On an underwater arm, a hydraulic cylinder bends the middle link. One pin joins the cylinder's rod to the link.

- Link: two aluminium plates, each 15 mm thick, 20 mm apart, with reamed 20 mm holes. They measure 50 mm over their outer faces.
- Rod eye: 19.4 mm wide, bore 20.06 mm, between the plates. It turns on the pin.
- Far end: M12 self-locking nut, 14.4 mm high, on a washer of 13 × 37 × 3 mm.
- Force: 7.9 kN across the pin, when the relief valve opens at 160 bar.
- The plates must not be pinched onto the eye.
- Sea water, no regular greasing. It must come out with hand tools. One a year.

The eye loads the pin in the middle and the plates hold it on both sides. Shear is 7,900 / 2 / 313 = 13 MPa. Taking the supports at the middle of each plate, the bending moment is 50 N m, or 64 MPa. Stainless 316 carries that and stands the sea, so the pin is turned from it. The aluminium round it fares worse: in sea water it corrodes against the stainless steel, and its oxide can jam the pin in the holes. Shank and holes therefore get a coat of waterproof anti-seize paste, free of copper and graphite, each time the pin is fitted. It must be a kind that stays soft, because the eye turns on the same shank.

The shank is 19.96 mm, an easy push fit in the reamed holes. A 32 mm head, 5 mm thick, stops it on one side. A plain round head gives a spanner no hold, and the pin then spins with the self-locking nut, both on the way on and on the way off. The head therefore has two flats, 27 mm across, over its full thickness.

The eye has only 0.6 mm of side play, so a nut that squeezed the plates could lock the joint. The shank is therefore 50.2 mm long under the head. The washer comes up against the pin's shoulder and leaves 0.2 mm free. A 12 mm neck centres the washer, and the M12 thread ends 21 mm past the shoulder.

The part in build123d (millimetres):

```python
"""Fold pin."""

from build123d import *

COARSE = {3: 0.5, 4: 0.7, 5: 0.8, 6: 1.0, 8: 1.25, 10: 1.5, 12: 1.75, 16: 2.0, 20: 2.5}
DRILL_POINT = 0.3  # length of a drill's point, in diameters
PIN_NECK = 2
PIN_THREAD_L = 19
CHEEK_T = 15
EYE_HALF = 10
PIN_D = 20
PIN_PLAY = 0.04
HEAD_FLATS = 27  # across the head's two flats, for a spanner


def thread_end(d, z, length):
    """From a shoulder at z: a relief, the thread and its chamfer."""
    root, pitch = d / 2 - round(0.7 * COARSE[d], 1), COARSE[d]
    return [(root, z), (root, z + 3), (d / 2, z + 3), (d / 2, z + length - pitch), (d / 2 - pitch, z + length), (0, z + length)]


def pin_end(z):
    return [(6, z), (6, z + PIN_NECK), *thread_end(12, z + PIN_NECK, PIN_THREAD_L)]


def pin_profile(d, grip):
    """A headed pivot pin; its head lies under z = 0 and its washer bears on the shoulder."""
    r, head = (d - PIN_PLAY) / 2, 0.8 * d
    return [(0, -5), (head - 1, -5), (head, -4), (head, 0), (r, 0), (r, grip - 0.3), (r - 0.5, grip + 0.2), *pin_end(grip + 0.2)]


FOLD_GRIP = 2 * (EYE_HALF + CHEEK_T)
FOLD_PIN_PROFILE = pin_profile(PIN_D, FOLD_GRIP)
CUT = Mode.SUBTRACT


def outline(points, plane=Plane.XY):
    """A sketch through points (u, v) or (u, v, corner radius)."""
    with BuildSketch(plane) as sketch:
        Polygon(*[p[:2] for p in points], align=None)
        for u, v, r in (p for p in points if len(p) == 3):
            fillet(sketch.vertices().sort_by_distance((u, v, 0))[0], r)
    return sketch.sketch


def turn(profile, mode=Mode.ADD):
    revolve(outline(profile, Plane.XZ), Axis.Z, mode=mode)


def pilot(hole):
    """Diameter and full depth of the drill that makes a hole."""
    pitch = hole.pitch or COARSE.get(hole.d)
    return {"tap": lambda: (round(hole.d - pitch, 1), hole.depth + 2 * pitch), "ream": lambda: (hole.d - 0.3, hole.depth)}.get(hole.how, lambda: (hole.d, hole.depth))()


def drill(holes):
    for hole in holes:
        (d, depth), r = pilot(hole), hole.d / 2
        mouth = [(hole.sink / 2, 0), (r, hole.sink / 2 - r)] if hole.sink else [(r, 0)]
        core = [(d / 2, hole.depth), (d / 2, depth)] if hole.how == "tap" else []
        tip = (0, depth + DRILL_POINT * d * (hole.how != "flat"))
        with BuildPart() as tool:
            turn([(0, 0), *mouth, (r, hole.depth), *core, tip])
        add(Plane(hole.at, z_dir=hole.along) * tool.part, mode=CUT)


# Shank and holes get soft anti-seize paste at each fitting, or the pin can jam in the aluminium
profile = FOLD_PIN_PROFILE
holes = ()

with BuildPart() as p:
    turn(profile)
    for s in (1, -1):  # only the head is wide enough to be cut
        split(bisect_by=Plane((0, s * HEAD_FLATS / 2, 0), z_dir=(0, -s, 0)))
    drill(holes)

result = p.part
```
